A hollow sheet steel column carries the upper body of a kiosk. We need the plate that closes its foot and ties it to the base's deck. Datum: deck, middle of the column, plane of the shins; y to the rear.

1. Inside the column, the flanks are 149.8 mm from the middle and lean in 3 degrees; the back is at y = 120.8.
2. A groove comes in from the front, 62.4 wide over its walls and 43.2 deep. Stay behind y = 0.
3. M6 screws come up through the deck at x, y = ±110, 22; ±110, 100; ±22, 100. Above them the column can be reached only through a hatch in its back.
4. Two 6 mm spring pins at ±85, 58 fix its place.
5. Other M6 screws, with 10 mm heads, must pass upward on a driver at ±112, 58; ±93, 104; ±40, 104.
6. Load: up to 60 N m, tipping in any direction.
7. 600 a year.

Holding six loose nuts through the hatch would be slow and awkward, so the plate holds its own threads. I use 3 mm S235, laser cut, with six 8.7 mm holes for pressed-in M6 nuts. When the column is pulled backward, the front row of two screws holds it 78 mm from the rear row: 60 / 0.078 = 769 N, or about 385 N a screw, which is little for M6.

The outline follows the column and its groove with 0.1 mm to spare for welding. The pin holes are drilled to 6 mm, since the pins set the column's place. Four 12 mm holes pass the upper screws and their driver. The outer two pass through windows that are there anyway. The five windows together take out about 0.23 kg.

The model, in FreeCAD:

```python
"""Foot plate."""

import math
import FreeCAD as App
import Part
from FreeCAD import Vector

THIN = 1.2
PLATE = 3
LEG_T = THIN
SEAM = 0.1  # fit-up gap at a weld
CLINCH = {3: (4.2, 6.3, 1.5), 4: (5.4, 7.9, 2), 5: (6.4, 8.7, 2), 6: (8.7, 11, 4)}  # hole, body, height
DRIVER_WAY = {3: 7, 4: 9, 5: 10, 6: 12}  # holes that pass a screw on a straight driver, by screw


def pair(u, v):
    """Two spots, left and right."""
    return [(-u, v), (u, v)]


def tan(degrees):
    return math.tan(math.radians(degrees))


LEG_HALF = 151
LEG_DEPTH = 122
LEG_LEAN = 3
GROOVE_HALF, GROOVE_DEPTH = 30, 42
FOOT_BOLTS = [*pair(110, 22), *pair(110, 100), *pair(22, 100)]
HIP_BOLTS = [*pair(112, 58), *pair(93, 104), *pair(40, 104)]  # driven from below, through the foot plate
FOOT_WINDOWS = [((140, 30), [(0, 70)]), ((52, 26), pair(66, 26)), ((38, 44), pair(118, 60))]
LEG_DOWELS, LEG_DOWEL_D = pair(85, 58), 6


def holes(shape, spots, d, reach=4):
    """Round holes through the wall that lies at the XY plane."""
    return shape.cut([Part.makeCylinder(d / 2, 2 * reach, Vector(u, v, -reach)) for u, v in spots])


def windows(shape, spots, width, height, radius=2, reach=4):
    """Windows with round corners through the wall that lies at the XY plane."""
    tools = []
    for u, v in spots:
        box = Part.makeBox(width, height, 2 * reach, Vector(u - width / 2, v - height / 2, -reach))
        upright = [e for e in box.Edges if e.BoundBox.ZLength > reach]
        tools.append(box.makeFillet(radius, upright))
    return shape.cut(tools)


def outline(corners, thickness, radii=()):
    """A plate whose corners have the given radii (0: sharp)."""
    points = [Vector(u, v, 0) for u, v in corners]
    shape = Part.Face(Part.makePolygon(points + points[:1])).extrude(Vector(0, 0, thickness))
    for point, radius in zip(points, radii):
        if radius:
            middle = point + Vector(0, 0, thickness / 2)
            edges = [e for e in shape.Edges if e.CenterOfMass.distanceToPoint(middle) < 0.001]
            shape = shape.makeFillet(radius, edges)
    return shape


def leg_half(z, inset=0):
    return LEG_HALF - inset - z * tan(LEG_LEAN)


def leg_plate(z, openings):
    """A flange plate that fills the column at height z."""
    x, near, far, notch = leg_half(z, LEG_T + SEAM), LEG_T + SEAM, LEG_DEPTH - LEG_T - SEAM, GROOVE_HALF + LEG_T + SEAM
    right = [(notch, GROOVE_DEPTH + near), (notch, near), (x, near), (x, far)]
    radii = [LEG_T, 0, 0, 2 * LEG_T]
    shape = outline(right + [(-u, v) for u, v in right[::-1]], PLATE, radii + radii[::-1])
    for size, spots in openings:
        shape = windows(shape, spots, *size, 8)
    return holes(shape, LEG_DOWELS, LEG_DOWEL_D)


plate = leg_plate(PLATE, FOOT_WINDOWS)
plate = holes(plate, FOOT_BOLTS, CLINCH[6][0])
plate = holes(plate, HIP_BOLTS, DRIVER_WAY[6])

result = plate
Part.show(result)
```
